Inside a tug's wheel hub, two taper roller bearings sit on one axle. A locknut clamps their inner rings together, and this ring keeps them apart.

- Gap between the inner rings: 62.0 mm, shared with a shim of nominally 0.5 mm that is chosen at assembly to set the end play.
- Axle: 60.03 mm at the outer bearing's seat, 59.97 mm at the inner one. The ring goes on from the inner end.
- End faces of the bearing rings: 60 to 70 mm diameter. The roller cages begin just outside that.
- Clamping force: up to 50 kN.
- Runs in grease, turning with the axle.
- Needed: 80 a year.

Only the end faces do any work here, so they must be flat, parallel and clear of the cages. An outside diameter of 67 mm stays 1.5 mm a side within the bearing rings' faces. The bore is 60.2 mm: it slips over the tightest seat with 0.17 mm to spare, yet still centres the ring.

Length is 61.5 mm. The shim makes up the rest, so small errors in length don't matter, while errors in parallelism would.

Chamfers of 0.5 mm on all four edges narrow the contact to about 480 mm², and 50 kN presses it with 104 MPa. C45 takes that without setting, which would loosen the nut. The ring is turned and bored from tube in one chucking, parted off and faced. Blackening is enough in grease.

The part in CadQuery (millimetres):

```python
"""Bearing spacer."""

import cadquery as cq

CONE_D = 60
BEARING_W = 23
BEARING_ZS = (15, 100)
CONE_W = 23
SPACER_D, SPACER_BORE, CONE_SHIM = 67, CONE_D + 0.2, 0.5  # inside their cages the nut clamps both cones on spacer and shim, which is chosen for 0.03 to 0.08 of end play
SPACER_L = BEARING_ZS[1] - BEARING_ZS[0] + BEARING_W - 2 * CONE_W - CONE_SHIM

inside = SPACER_BORE
outside = SPACER_D
length = SPACER_L
edge = 0.5

r, hole = outside / 2, inside / 2
result = (
    cq.Workplane("XY")
    .circle(r)
    .circle(hole)
    .extrude(length)
    .faces("|Z")
    .edges()
    .chamfer(edge)
)
```
